A hollow, splayed leg of a litter box has to be joined to the box's floor. Take the middle of the leg's level top as datum, with x outward. The leg leans out by 20°; its top is an oval of 75.6 x 71 mm with a 2.4 wall, in ABS. The floor's underside lies 2.6 above and backs the joint out to 30 mm. In it is a socket 34.4 across with a flat 15.2 outward from the centre and a lead-in of 0.8 a side at its mouth, closed 23.6 above the datum by a 2.4 roof with two 3.9 holes at y ±12.5 and a 10 mm hole for a sensor lead. The foot stands 48 mm outward and pushes up with 190 N at worst. The leg is part of a scale, so nothing may shift. 120,000 a year.

The foot's load lies 18 mm outside the floor's support, so it tries to lever the joint open: 190 x 18 / 30 = 114 N, shared by two screws. That is light work for 3.5 mm tapping screws that bite 10.6 mm deep.

The part is a 2.6 mm plate with a spigot. The plate has the leg's own oval, and a thin ring under it, 2 deep, places it inside the leg's wall. ABS like the leg's lets the two be welded, which leaves no screw outside. The weld is ultrasonic. A flat underside would spread the sound over the whole 2.4 of the leg's wall, and melt late and in patches. So an energy director, a ridge 0.4 high and 0.8 wide, runs all round the underside over the middle of that wall. It melts first and spreads into the joint, until the plate rests on the leg.

The spigot is 34 across and 21 tall, with a flat at 15 that keys the leg's splay. Play is 0.2 a side; the screws pull it up against the roof, so the scale sees no looseness. It is hollow, with walls of 2 to 2.4, to avoid sinks, and two bosses inside hold the pilots. A 10 mm hole passes the lead. All of it draws in one direction, without slides.

The model, in build123d:

```python
"""Leg cap. Welded into the leg. Its keyed spigot is screwed tight into the floor's socket, so that the leg is part of what is weighed."""

import math
from build123d import *

WALL = 2.4  # shells
DRAFT, FINE_DRAFT = 1, 0.6  # degrees: walls and posts; screw bosses, ribs and bores
CORNER_R, ROOT_R = WALL / 2, WALL / 4  # inside corners in ABS and acetal: between walls, and at the roots of bosses and ribs
BIG = 3.5
FLOOR_Z = 144
LEG_SPLAY = 20
LEG_TOP_D = 71
CAP_T, LEAD_D, LEG_SCREW_Y = 2.6, 10, 12.5  # the sensor's plug passes the lead's holes
RIDGE_W, RIDGE_H = 0.8, 0.4  # the weld's energy director
SPIGOT_R = 17
SPIGOT_FLAT = 15
SOCKET_Z = 165


def cos(angle):
    return math.cos(math.radians(angle))


def tan(angle):
    return math.tan(math.radians(angle))


SIDES = (-1, 1)
FLIP = Rot(180, 0, 0)
LEG_Z = FLOOR_Z - CAP_T
LEG_SEATS = [Pos(0, y * LEG_SCREW_Y, SOCKET_Z + WALL - LEG_Z) for y in SIDES]  # on the cap


def peg(d, root, tip, draft=DRAFT):
    """A drafted round post along z, d across at its tip."""
    return Solid.make_cone(d / 2 + abs(tip - root) * tan(draft), d / 2, abs(tip - root), Plane((0, 0, root), x_dir=(1, 0, 0), z_dir=(0, 0, tip - root)))


def block(width, length, root, tip, corner=0, draft=DRAFT):
    """A drafted rib or box along z, width by length at its root."""
    with BuildPart() as part:
        with BuildSketch():
            RectangleRounded(width, length, corner) if corner else Rectangle(width, length)
        extrude(amount=abs(tip - root), taper=draft)
    return Pos(0, 0, root) * (part.part if tip > root else FLIP * part.part)


def turned(*profile):
    """A solid about z from its (radius, z) corners."""
    with BuildPart() as part:
        with BuildSketch(Plane.XZ):
            Polygon(*profile, align=None)
        revolve(axis=Axis.Z)
    return part.part


def floor_at(shape, z):
    """The largest level face at that height."""
    return shape.faces().filter_by(Plane.XY).filter_by_position(Axis.Z, z - 0.01, z + 0.01).sort_by(SortBy.AREA)[-1]


def roots(shape, z):
    """The edges round all that stands free on that face."""
    return floor_at(shape, z).inner_wires().edges()


def bosses(seats, grip, screw, length):
    """Screw bosses whose tips lie grip under the seats."""
    return [seat * peg(2 * screw + 0.4, -grip - length, -grip, FINE_DRAFT) for seat in seats]


def pilots(seats, grip, screw, depth):
    """Cored pilot holes with a lead-in."""
    r = 0.385 * screw
    hole = turned((0, 0.2), (screw / 2 + 0.1, 0.2), (screw / 2 + 0.1, 0), (r, -0.6), (r - depth * tan(0.55), -depth), (0, -depth))
    return [seat * Pos(0, 0, -grip) * hole for seat in seats]


def spigot_body(grow, low, high):
    """A round with one flat, which keys the leg; heights are above the leg's top."""
    with BuildPart() as body:
        with BuildSketch():
            Circle(SPIGOT_R + grow - (low - CAP_T) * tan(FINE_DRAFT))
            with Locations((SPIGOT_FLAT + grow - (low - CAP_T) * tan(FINE_DRAFT), 0)):
                Rectangle(20, 60, align=(Align.MIN, Align.CENTER), mode=Mode.SUBTRACT)
        extrude(amount=high - low, taper=FINE_DRAFT)
    return Pos(0, 0, low) * body.part


def weld_ridge():
    """The energy director, over the middle of the leg's wall. It melts when the cap is welded."""
    middle = (LEG_TOP_D - WALL) / 2
    with BuildPart() as ridge:
        for side, mode in ((1, Mode.ADD), (-1, Mode.SUBTRACT)):
            for z, half in ((0, RIDGE_W / 2), (-RIDGE_H, 0.05)):  # its crest is 0.1 wide
                with BuildSketch(Plane.XY.offset(z)):
                    Ellipse(middle / cos(LEG_SPLAY) + side * half, middle + side * half)
            loft(ruled=True, mode=mode)
    return ridge.part


top, radius = SOCKET_Z - LEG_Z, LEG_TOP_D / 2
with BuildPart() as room:
    add(peg(2 * (SPIGOT_R - 2.4), top + 5, CAP_T, FINE_DRAFT))
    add(Pos(SPIGOT_FLAT + 7.6, 0, 0) * block(20, 60, 0, top + 6, draft=FINE_DRAFT), mode=Mode.SUBTRACT)
    add(bosses(LEG_SEATS, WALL, BIG, top), mode=Mode.SUBTRACT)
    fillet(room.edges().filter_by_position(Axis.Z, CAP_T + 1, top - 1).filter_by(lambda edge: abs(edge.center().Y) > LEAD_D / 2), CORNER_R)
    fillet(floor_at(room, CAP_T).edges(), 1)
with BuildPart() as cap:
    add(spigot_body(0, 1, top))
    chamfer(cap.edges().group_by(Axis.Z)[-1], 0.6)
    with BuildSketch():
        Ellipse(radius / cos(LEG_SPLAY), radius)
    extrude(amount=CAP_T)
    fillet(roots(cap, CAP_T), 1)  # it lies in the socket's lead-in
    with BuildSketch():
        with Locations((0.2, 0)):
            Ellipse((radius - WALL) / cos(LEG_SPLAY) - 0.7, radius - WALL - 0.25)
            Ellipse((radius - WALL) / cos(LEG_SPLAY) - 2.1, radius - WALL - 1.65, mode=Mode.SUBTRACT)
    extrude(amount=-2)
    fillet(floor_at(cap, 0).edges(), ROOT_R)
    add(weld_ridge())
    add([room.part] + pilots(LEG_SEATS, WALL, BIG, 20), mode=Mode.SUBTRACT)
    Cylinder(LEAD_D / 2, 3 * CAP_T, mode=Mode.SUBTRACT)

result = cap.part
```
